Two wire ropes, 42 mm apart, carry a lift arm's control head. Each ends in a fork with a 5.5 mm gap and a 6 mm pin; the gap ends 8 mm above the pin's axis. The head hangs from a swivel block, 37.2 mm wide, with a 6 mm cross thread.

Design the piece that joins one fork to the block; each machine has two, so 120 a year. Take the block's cross thread as the datum. The fork's pin is 114 mm above it. Between them the end of a turning shaft stands up to 36 mm, and must stay free. A round spacer with M6 threads in its ends ties the two sides together at 61 mm.

Head and load weigh 470 N. Either side must be able to carry all of it should the other rope break. A coiled hose hangs round the pair and rubs on them.

A flat bar does this job. It is laser cut from 4.76 mm S235, which enters the 5.5 mm fork with 0.7 mm to spare and lies flat on the side of the swivel block, directly under its rope.

With one rope broken, the bar carries 470 N through its weakest section, beside a 6.6 mm hole: (14 − 6.6) × 4.76 = 35 mm², or 13 MPa. Strength would allow less, but 14 mm of width leaves 3.7 mm of steel beside each hole and gives the M6 washers a seat.

Three holes lie at 0, 61 and 114 mm. The middle one takes the spacer, which makes a stiff frame of the two bars well above the shaft's end. Both ends are full half-rounds, and the edges are deburred and painted, so the hose has no corner to catch on.

The part in CadQuery (millimetres):

```python
"""Rope link. It lies flat, with the hole for the block's thread at the origin and the fork's end toward +Y.

LINK_LOW, LINK_MID and LINK_HIGH are the holes' heights above the floor.
"""

import cadquery as cq

PLATE_5 = 4.76
CLEAR = {3: 3.4, 4: 4.5, 5: 5.5, 6: 6.6, 8: 9, 10: 11, 12: 13.5, 16: 17.5, 20: 22}  # ISO 273 medium
LINK_W = 14
LINK_LOW = 1460
LINK_MID = 1521
LINK_HIGH = 1574

link = (
    cq.Workplane("XY")
    .center(0, (LINK_HIGH - LINK_LOW) / 2)
    .slot2D(LINK_HIGH - LINK_LOW + LINK_W, LINK_W, 90)
    .extrude(PLATE_5)
)
holes = (
    cq.Workplane("XY")
    .pushPoints([(0, z - LINK_LOW) for z in (LINK_LOW, LINK_MID, LINK_HIGH)])
    .circle(CLEAR[6] / 2)
    .extrude(PLATE_5)
)

result = link.cut(holes)
```
